The front control panel of a dispensing robot needs a coloured facing that wipes clean. 200 a year.

The steel panel lies in a recess 266 mm wide; the recess's roof is 24 mm above the panel's centre and the lower edge, 24 mm below, is open. From that centre, x right, mm:
- Six M3 panel screws at x -126, 0 and 126, 16 above and below. Their heads bear on the facing.
- Mains rocker at x -90: 28 x 22 cut-out. Its sprung catches stand 0.5 out at each end and must grip behind steel. They allow 2 mm of panel in all; the steel is 1.5, and powder-coated on both faces.
- Toggle, 6 mm thread, at x -30; push button, 7 mm thread, at x 18.
- Nine-pin socket at x 93: 19.5 x 11 cut-out, posts 25 apart.

Glue, damp cloths and fingers touch it daily.

The rocker's catches leave just 0.5 mm over the bare steel. The facing is polycarbonate film, self-adhesive and tough enough to sit under screw heads. A 0.5 mm film is too thick: with some 0.08 mm of powder on each face of the steel and 0.05 mm of adhesive the stack is 2.21 mm, 0.21 mm more than the catches allow. So the film is 0.175 mm, which brings the stack to 1.89 mm.

At 263 x 46.5 mm it stops 1.5 mm short of the recess at the sides and top, so it can be laid by hand without riding up the rim. Corners are rounded 1 mm to resist peeling.

The rocker's opening is 29.2 mm wide, 0.6 mm more at each end than the steel's. The catches pass the film freely and snap behind the metal. The socket's opening has the same margin. Round holes have 0.3 mm over the toggle's and button's threads, and 3.4 mm holes take the panel screws, which also pin the film down.

A flat outline with these cut-outs is cut straight from a drawing, so 200 a year needs no cutting die.

CAD program (CadQuery, mm):

```python
"""Panel overlay."""

import cadquery as cq

SIDES = (-1, 1)
CLEARANCE = {3: 3.4, 4: 4.5, 5: 5.5, 6: 6.6}
FOOT_H = 25
SKIN = 1.5
NOTCH_X = 133
NOTCH_TOP = 73
OVERLAY_T = 0.175  # over powder-coated steel and adhesive, the rocker's catches leave 0.29
PANEL_Z = 49
PANEL_SCREWS = [(x, PANEL_Z + s * 16) for x in (-126, 0, 126) for s in SIDES]
ROCKER_X, TOGGLE_X, PURGE_X, SOCKET_X = -90, -30, 18, 93
ROCKER_CUT, SOCKET_CUT, SOCKET_POSTS = (28, 22), (19.5, 11), 25  # KCD4; DE-9
TOGGLE_D, PURGE_D = 6, 7


def upright():
    """u along x, v along z, in the machine's sizes; the piece's own origin lies at PANEL_Z."""
    return cq.Workplane("XZ", origin=(0, 0, -PANEL_Z))


def panel_holes(t, play=0):
    """Holes that the front panel and its overlay share; the face lies on y = 0."""
    return (
        upright()
        .pushPoints(PANEL_SCREWS)
        .circle(CLEARANCE[3] / 2)
        .pushPoints([(SOCKET_X + s * SOCKET_POSTS / 2, PANEL_Z) for s in SIDES])
        .circle(3.2 / 2)
        .moveTo(ROCKER_X, PANEL_Z)
        .rect(ROCKER_CUT[0] + 2 * play, ROCKER_CUT[1])
        .moveTo(SOCKET_X, PANEL_Z)
        .rect(SOCKET_CUT[0] + 2 * play, SOCKET_CUT[1])
        .moveTo(TOGGLE_X, PANEL_Z)
        .circle((TOGGLE_D + 0.3) / 2)
        .moveTo(PURGE_X, PANEL_Z)
        .circle((PURGE_D + 0.3) / 2)
        .extrude(-t)
    )


def make_panel_overlay():
    top = NOTCH_TOP - SKIN
    return (
        upright()
        .moveTo(0, (FOOT_H + top) / 2)
        .rect(2 * (NOTCH_X - SKIN), top - FOOT_H)
        .extrude(-OVERLAY_T)
        .edges("|Y")
        .fillet(1)
        .cut(panel_holes(OVERLAY_T, 0.6))
    )


result = make_panel_overlay()
```
